A long front cover hides the rails and belt of a robot's bridge, and the moving carriage reaches round it. Datum: the bridge's centre, at the front faces of its uprights.
- The uprights are 430 mm apart and 30 mm wide, with M3 threads 237 mm to each side, 21 mm above and below centre.
- The carriage is 90 mm long and passes over the free length, except the last 20 mm at each end, at 600 mm/s. Its slot round the cover is 78 mm high and runs from 2 mm behind the datum to 4 mm ahead of it.
- The cover has to go in with the carriage already mounted.
- It is the most visible surface of the machine. It carries no load but an occasional touch.
- 300 pieces yearly.

Since the carriage closes round the cover, the cover must slide in endwise, and so its section is constant. That suits an extrusion: 6063, 76 mm high, 3 mm thick, sawn to 490 mm so that it ends flush with the uprights' outer sides.

In the carriage's slot it has 1 mm free above, below and in front, and 2 mm behind. Four countersunk M3 screws leave the face flush.

Three bands of fine grooves, 1.2 mm wide and 0.5 mm deep, come out of the die and break up the long plain face. The screws lie on the smooth strips between them.

The cover is not a handhold. Taken as free to turn at its ends, it bends about 1.6 mm at mid-span for 10 N, so a push of some 13 N brings it against the carriage.

The model, in OpenSCAD:

```openscad
// X cover, drawn lying on its back: from the bridge's datum, x points up, y runs along the bridge and z points ahead.

$fn = 96;
eps = 0.01;

clearance = 3.4;   // M3, ISO 273, medium
flat_head = 2.24;  // head of ISO 10642 over its thread
base_w = 430;
cover_t = 3;
rib_pitch = 2.5;
rib_w = 1.2;
rib_depth = 0.5;
upright_w = 30;
x_cover_h = 76;
x_cover_screws = [237, 21];

// A countersunk hole for a screw, down from z = 0.
module countersunk(size, depth) {
    r_head = flat_head * size / 2;
    r = clearance / 2;
    rotate_extrude()
        polygon([
            [0, eps],
            [r_head, eps],
            [r_head, 0],
            [r, r - r_head],
            [r, -depth - eps],
            [0, -depth - eps]
        ]);
}

// A band of fine grooves in the upper face of a cover's section.
module ribs(middle, count, face) {
    for (k = [0 : count - 1])
        translate([middle + (k - (count - 1) / 2) * rib_pitch, face])
            square([rib_w, 2 * rib_depth], center = true);
}

// The cover's section, drawn in (x, z).
module section() {
    difference() {
        translate([-x_cover_h / 2, 0])
            square([x_cover_h, cover_t]);
        for (band = [[-32, 4], [-2.5, 8], [32, 4]])
            ribs(band[0], band[1], cover_t);
    }
}

difference() {
    rotate([90, 0, 0])
        linear_extrude(height = base_w + 2 * upright_w, center = true)
            section();
    for (i = [-1, 1], j = [-1, 1])
        translate([i * x_cover_screws[1], j * x_cover_screws[0], cover_t])
            countersunk(3, cover_t);
}
```
